Three of these carry 16 A from the cores of a mains cord to the pins of an inlet, so 300,000 are needed a year. Measure x from the connector's face, and sideways from the pin's centre.

- Pin 6 x 2 mm; the shortest reaches x = 15 mm, with a 0.9 mm lead-in at its tip.
- Pocket from x = 7.1 mm to a cover at 25 mm, 6.6 mm wide and 4.4 mm high. From x = 16.4 mm it is also open 4.5 mm to one side, 3.7 mm high; the front of that side room stops the contact.
- Core of 1.5 mm², strands 1.6 mm across when loose, arriving 3.1 mm to that side.
- Each grips its pin with at least 1.5 N against withdrawal, but no more than 15 N.
- Must not run hotter than the core that feeds it.

The contact must be both spring and conductor, so it is phosphor bronze strip, 0.6 mm thick, tinned and made in a progressive die.

The strip is folded to a U, open to one side, with an inner bend radius of 1.2 mm, twice the thickness. Two 5 mm leaves run forward from this box and close to a throat of 1.2 mm, 8.7 mm behind the face. Flared lips lead the pin in. The shortest pin then wipes 15 - 0.9 - 8.7 = 5.4 mm of full blade.

The pin opens each leaf by 0.4 mm. I estimate 10 N per leaf, or 6 N to withdraw at a friction of 0.3, and a stress of 360 MPa; both need testing.

The fold's front edge meets the pocket's stop. Behind the box the neck keeps 9.7 x 0.6 = 5.8 mm² of section, which offsets much of bronze's lower conductivity; its temperature at 16 A is to be tested. The U continues as an open barrel, 3.5 mm long, which is rolled in and pressed solid round the strands.

The model, in CadQuery:

```python
"""Socket contact."""

import math
import cadquery as cq

COVER_X = 25
STRIP_T, BEND_R, FOLD_Y = 0.6, 1.2, 2.6
BOX_X, BOX_L, NECK_L, WING_H, CROWN = 16.5, 3.5, 1.5, 2.5, 0.9
LEAF_W, LEAF_ROOT, LEAF_L, LEAF_ANGLE = 5, 0.6, 7, 4.8
LIP_L, LIP_ANGLE = 0.7, 28
FOLD_R, BARREL_X = BEND_R + STRIP_T, BOX_X + BOX_L + NECK_L
COPPER_D = 1.4  # the strands, 1.6 across when loose, as the crimps compact them
WIRE_Y = FOLD_Y + BEND_R - COPPER_D / 2


def polar(center, r, angle):
    """The point at a distance and an angle in degrees from a center."""
    a = math.radians(angle)
    return center[0] + r * math.cos(a), center[1] + r * math.sin(a)


def folded(xs, legs):
    """The strip folded to a U, whose legs point to -y."""
    return (
        cq.Workplane("YZ", origin=(xs[0], 0, 0))
        .moveTo(FOLD_Y - legs, -FOLD_R)
        .lineTo(FOLD_Y, -FOLD_R)
        .threePointArc((FOLD_Y + FOLD_R, 0), (FOLD_Y, FOLD_R))
        .lineTo(FOLD_Y - legs, FOLD_R)
        .lineTo(FOLD_Y - legs, BEND_R)
        .lineTo(FOLD_Y, BEND_R)
        .threePointArc((FOLD_Y + BEND_R, 0), (FOLD_Y, -BEND_R))
        .lineTo(FOLD_Y - legs, -BEND_R)
        .close()
        .extrude(xs[1] - xs[0])
    )


def make_leaf():
    """The leaf on the -z side, bent in from its root and out again at the lip."""
    mid_r = BEND_R + STRIP_T / 2
    root_x = BOX_X - LEAF_ROOT
    bend = (root_x, 0)
    bend_end = -90 - LEAF_ANGLE
    # the throat curves the other way, about a center beyond the leaf
    throat = polar(polar(bend, 2 * mid_r, bend_end), LEAF_L, 180 - LEAF_ANGLE)
    throat_start, throat_end = 90 - LEAF_ANGLE, 90 + LIP_ANGLE
    lip_inner = polar(throat, FOLD_R, throat_end)
    lip_outer = polar(throat, BEND_R, throat_end)
    return (
        cq.Workplane("XZ")
        .moveTo(BOX_X, -FOLD_R)
        .lineTo(root_x, -FOLD_R)
        .tangentArcPoint(polar(bend, FOLD_R, bend_end), relative=False)
        .lineTo(*polar(throat, BEND_R, throat_start))
        .tangentArcPoint(lip_outer, relative=False)
        .lineTo(*polar(lip_outer, LIP_L, 180 + LIP_ANGLE))
        .lineTo(*polar(lip_inner, LIP_L, 180 + LIP_ANGLE))
        .lineTo(*lip_inner)
        .tangentArcPoint(polar(throat, FOLD_R, throat_start), relative=False)
        .lineTo(*polar(bend, BEND_R, bend_end))
        .tangentArcPoint((root_x, -BEND_R), relative=False)
        .lineTo(BOX_X, -BEND_R)
        .close()
        .extrude(LEAF_W / 2, both=True)
    )


def make_socket_contact(crimped=True):
    """Two leaves on a folded box, and an open crimp barrel. The pin spreads the throat from 1.2 to 2, and each leaf then presses with 10 N."""
    leaf = make_leaf()
    contact = (
        folded((BOX_X, BOX_X + BOX_L), FOLD_Y + LEAF_W / 2)
        .union(folded((BOX_X + BOX_L, BARREL_X if crimped else COVER_X), WING_H))  # neck and barrel are as wide as the two leaves
        .union(leaf)
        .union(leaf.mirror("XY"))
    )
    if crimped:  # the wings are rolled in and pressed solid round the strands
        barrel = (
            cq.Workplane("YZ", origin=(BARREL_X, 0, 0))
            .moveTo(FOLD_Y, -FOLD_R)
            .threePointArc((FOLD_Y + FOLD_R, 0), (FOLD_Y, FOLD_R))
            .threePointArc((FOLD_Y - CROWN, 0), (FOLD_Y, -FOLD_R))
            .close()
            .moveTo(WIRE_Y, 0)
            .circle(COPPER_D / 2)
            .extrude(COVER_X - BARREL_X)
        )
        contact = contact.union(barrel)
    return contact


result = make_socket_contact()
```
